In this centrifuge the motor's fixed nose comes up through the floor of the cooled bowl. Something must keep spilt liquid and cold air from passing down beside it. All heights are from the bowl's inner floor.

- The floor has a 70 mm hole on the axis.
- The nose is 56 mm in diameter and ends at 50 mm. It does not turn, but the motor stands on soft mounts and the nose can sway about 2.5 mm to any side. The seal must hardly resist this.
- A temperature probe with a 5 mm sleeve stands upright 70 mm in front of the axis, in a 6.5 mm hole in the floor. It must be held and sealed there.
- Hanging buckets come down to 19 mm, and to within 49 mm of the axis.
- The motor must come out downwards for service while the seal stays in the bowl.
- Broken tubes may spill blood. The bowl is wiped with 70% ethanol.
- 800 a year.

A tight ring in the floor would tie the motor to the bowl, and the rotor could no longer find its own axis. I use a moulded rubber boot with a loose sleeve between two sealed ends.

The sleeve has a wall of about 2 mm and stands at least 4 mm clear of the nose, which is more than the sway. It bends without being pinched. Above it the boot narrows to a collar from 18 to 28 mm high. The collar's bore is 55.4 mm, so it grips the 56 mm nose, and its height leaves room for a 7 mm clamp. Once the clamp is loosened, the nose slides out downwards.

The seal on the nose is well above the floor, so a spill stays in the bowl.

The flange is 2.5 mm thick, low enough to pass under the buckets, and is glued to the floor. It runs out to 80 mm radius to take in the probe, whose 5 mm sleeve is gripped by a 4.4 mm hole.

EPDM withstands ethanol and stays soft when cold.

The part in build123d (millimetres):

```python
"""Boot. Seals the bowl's floor to the motor's nose, which sways in its loose sleeve; it holds the temperature probe."""

from build123d import *

CUT = Mode.SUBTRACT
BOOT_H = 28
PROBE_R = 70
NOSE_D = 56


def rods(d, z0, z1, points=((0, 0),), plane=Plane.XY, d1=None):
    """Cylinders, or cones from d to d1, that stand square to a plane at points of it."""
    seats = [Plane(plane.from_local_coords((x, y, z0)), plane.x_dir, plane.z_dir) for x, y, *_ in points]
    return [Solid.make_cone(d / 2, d1 / 2, z1 - z0, s) if d1 else Solid.make_cylinder(d / 2, z1 - z0, s) for s in seats]


def rounded(points):
    """A face from corners (x, y) or (x, y, radius)."""
    face = Face(Wire.make_polygon([p[:2] for p in points]))
    for x, y, radius in (p for p in points if len(p) == 3):
        face = face.fillet_2d(radius, [face.vertices().sort_by_distance((x, y, 0))[0]])
    return face if face.normal_at().Z > 0 else -face


def turned(profile, solid=False):
    """A profile of (r, z) corners revolved about z; solid closes it on the axis."""
    with BuildPart() as body:
        with BuildSketch(Plane.XZ):
            add(rounded([(0, profile[0][1]), *profile, (0, profile[-1][1])] if solid else profile))
        revolve()
    return body.part


r, sleeve, rim = NOSE_D / 2 - 0.3, NOSE_D / 2 + 4.5, PROBE_R + 10
with BuildPart() as boot:
    add(turned([(sleeve, 0, 3), (rim, 0), (rim, 2.5, 1), (sleeve + 2, 2.5, 1), (sleeve + 1.5, 15), (r + 2.5, 18.5), (r + 2.5, BOOT_H), (r, BOOT_H), (r, 18), (sleeve - 0.5, 14)]))
    add(rods(4.4, 0, 3, [(0, -PROBE_R)]), mode=CUT)

result = boot.part
```
